A power distribution board in the drone's nose is potted in resin. You design the tray that it is potted in and mounted with, 50,000 a year.

Datum: the frame's mounting face and its centre. M4 threads lie at ±84 mm across and ±22 mm up. The board is 152 x 100 x 1.6 mm, centred 7 mm below the datum's centre, with its underside 3.5 mm off the face. It has 3.2 mm holes 71.5 mm to each side and 45.5 mm above and below its own centre. Resin must run under the board and stand 10.6 mm off the face, over live bars at 60 V and up to about 300 A.

The board also has two 16.5 mm holes, 12 mm above and below the datum's centre. In the tail, an identical board has 12 mm copper posts through them. On both boards a bar 16 mm wide and 4 mm thick lies across each of these holes, with a 6.6 mm bolt hole over its centre. One mould should serve both ends.

The tray is a leakproof mould for the resin that stays on as the housing. High current nearby calls for a flame-retardant grade, so I use glass-filled nylon with a V0 rating, injection-moulded.

The walls and floor are about 1.5 mm thick, and the walls stand 1 mm above the resin. The room inside is 1 mm larger than the board all round. Four 5 mm studs hold the board 2 mm off the floor, so resin flows beneath it. Pegs of 2.7 mm on the studs locate it; their 0.5 mm of play in the holes takes up the scatter of shrinkage over 143 mm.

Two 16 mm collars rise through the large holes to the board's top, 5.5 mm below the resin's surface. There the bars lie on them and keep the resin out, except at the bolt holes. Here their floors stay closed, so resin that runs in through the bolt holes stays in the tray. For the tail the same moulding is drilled through for the posts, so there the bolt holes must be plugged while the resin is poured.

Ears 3 mm thick take the four M4 screws outside the potted room.

CAD program (CadQuery, mm):

```python
"""Nose tray. x runs across and y up from the datum's centre; the frame's mounting face lies at z = 35."""

import math
import cadquery as cq

BOTH = (-1, 1)
CLEAR = {3: 3.4, 4: 4.5, 5: 5.5, 6: 6.6}
END_RIBS = (28, 84, 123)
PCB_T = 1.6
TRAY_Z, TRAY_WALL, TRAY_EAR, TRAY_SCREWS = 35, 1.5, 3, [(END_RIBS[1] * a, 22 * b) for a in BOTH for b in BOTH]  # the tray in which each power board is potted
BOARD, BOARD_AT, BOARD_Z = (152, 100), (0, -7), 38.5
BOARD_PEGS = [(71.5 * a, BOARD_AT[1] + 45.5 * b) for a in BOTH for b in BOTH]
BUS = (16, 4)
BUS_W = (12, -12)
BOARD_TOP = BOARD_Z + PCB_T
BOARD_PEG_D = 2.7  # its play in the board takes up the scatter of the tray's shrinkage
PLUG_Z = BOARD_TOP + BUS[1]
POTTING_TOP = PLUG_Z + 1.5
POLE_D, POLE_SHROUD = 12, 16  # the battery socket's copper posts, which the bars are bolted to


def pad(w, h, r, start, end, at=(0, 0), draft=0):
    """Extrudes a rounded rectangle between two heights; draft narrows it toward the end."""
    foot = cq.Sketch().rect(w, h).vertices().fillet(r)
    return cq.Workplane("XY", origin=(*at, start)).placeSketch(foot).extrude(end - start, taper=draft)


def post(d, start, end, at=(0, 0), draft=0):
    """A round boss or hole; draft narrows it toward the end."""
    return cq.Workplane("XY", origin=(*at, start)).circle(d / 2).extrude(end - start, taper=draft)


TRAY_ROOM = (BOARD[0] + 2, BOARD[1] + 2, 1.5)

floor = TRAY_Z + TRAY_WALL
wall = TRAY_WALL + 0.2
w, h, r = TRAY_ROOM
tray = pad(w + 2 * wall, h + 2 * wall, r + wall, TRAY_Z, POTTING_TOP + 1, BOARD_AT, 1)
for x, y in TRAY_SCREWS:
    tray = tray.union(pad(14, 12, 3, TRAY_Z, TRAY_Z + TRAY_EAR, (x - math.copysign(1.5, x), y), 1))
    tray = tray.cut(post(CLEAR[4], TRAY_Z, TRAY_Z + TRAY_EAR, (x, y), -1))
tray = tray.cut(pad(*TRAY_ROOM, floor, POTTING_TOP + 2, BOARD_AT, -1))
for at in BOARD_PEGS:
    tray = tray.union(post(5, floor, BOARD_Z, at, 1))
    tray = tray.union(post(BOARD_PEG_D, BOARD_Z, BOARD_TOP, at, 2))
for y in BUS_W:
    tray = tray.union(post(POLE_SHROUD, floor, BOARD_TOP, (0, y), 1))
    tray = tray.cut(post(POLE_D + 0.6, floor, BOARD_TOP, (0, y), -1))

result = tray
```
